The satellite antenna stands at the nose of a drone's thin cover, where the top is stepped, and needs a firm, level footing. Take the antenna's axis as datum, at the height of the cover's upper level, with +y toward the tail.

The antenna weighs 14 g, is 28 mm across at its base and is glued on. Its 1.1 mm lead leaves from the middle and ends in a U.FL plug, about 3 mm wide and 2 mm high. The cover's upper level begins only at about y = 8; ahead of that the surface lies 6 mm lower, with a 3 mm hole for the lead on the axis. Holes of 2.2 mm at (±4, 10) are there for M2 screws, whose heads are 4 mm across and 1.6 mm high and must not lift the antenna.

A hard landing puts about 2 N on it. Full sun, rain. 3,000 a year.

Sun is the main enemy, so I choose ASA, which keeps its strength and colour outdoors. The shape has a post, a dish and holes all in one direction: a simple two-part mould.

The plate is 35 × 31 mm and 3.5 mm high, with cut corners. Most of it hangs over the lower step, where two screws at the back alone would let it rock. A hollow foot, 5.9 mm long, therefore reaches down on the antenna's axis, to within 0.1 mm of the lower surface. Its bore is also the way down for the lead and its plug, which measures about √(3² + 2²) = 3.6 mm corner to corner. A 3 mm bore would be 0.6 mm too narrow, so it is 4 mm, and the foot is 6.4 mm across at its tip, which leaves a 1.2 mm wall. The cover's 3 mm hole would stop the plug too: I ask the cover's designer to open it to 4 mm.

On top, a 26 mm dish leaves a 1.5 mm floor. It is 2 mm deep, so the 1.6 mm screw heads stay below the antenna, which rests on the surrounding rim. The flat outside the antenna gives the adhesive a place to form a bead.

The part in build123d (millimetres):

```python
"""Antenna seat. Origin on the canopy's crown, under the antenna's axis."""

from build123d import *

UP = (Align.CENTER, Align.CENTER, Align.MIN)
DOWN = (Align.CENTER, Align.CENTER, Align.MAX)
DRAFT = 1
ROOT_R = 0.4
M2_CLEAR = 2.2
LEDGE_Z = 123
CROWN_Z = 129
ANTENNA_Y = -56.5
SEAT_H = 3.5
SEAT_WALL = 1.5
SEAT_HALF = [(4.5, -16), (17.6, -11.8), (17.6, 6.5), (6, 15.2)]
SEAT_DISH_D, SEAT_FOOT_D, COAX_HOLE = 26, 6.4, 4  # the hole passes the lead's U.FL plug
SEAT_SCREWS = [(-4, -46.5), (4, -46.5)]


def both_sides(half):
    return [*half, *[(-x, y) for x, y in reversed(half)]]


def level_edges(part, z):
    return part.edges().filter_by(lambda e: all(abs((e @ s).Z - z) < 0.001 for s in (0, 0.5, 1)))


with BuildPart() as seat:
    with BuildSketch() as outline:
        Polygon(*both_sides(SEAT_HALF), align=None)
        fillet(outline.vertices(), 1)
    extrude(amount=SEAT_H, taper=2 * DRAFT)
    chamfer(seat.edges().group_by(Axis.Z)[-1], 0.3)
    with Locations((0, 0, SEAT_WALL)):  # the dish takes the screw heads
        Cone(SEAT_DISH_D / 2, SEAT_DISH_D / 2 + 0.1, SEAT_H - SEAT_WALL, align=UP, mode=Mode.SUBTRACT)
    Cone(SEAT_FOOT_D / 2, SEAT_FOOT_D / 2 + 0.2, CROWN_Z - LEDGE_Z - 0.1, align=DOWN)  # props the seat on the canopy's ledge
    with Locations((0, 0, SEAT_WALL)):
        Cone(COAX_HOLE / 2, COAX_HOLE / 2 + 0.1, CROWN_Z - LEDGE_Z + SEAT_WALL, align=DOWN, mode=Mode.SUBTRACT)
    fillet(level_edges(seat, 0).filter_by(lambda e: e.is_closed), ROOT_R)
    with Locations(*[(x, y - ANTENNA_Y) for x, y in SEAT_SCREWS]):
        Hole(M2_CLEAR / 2)

result = seat.part
```
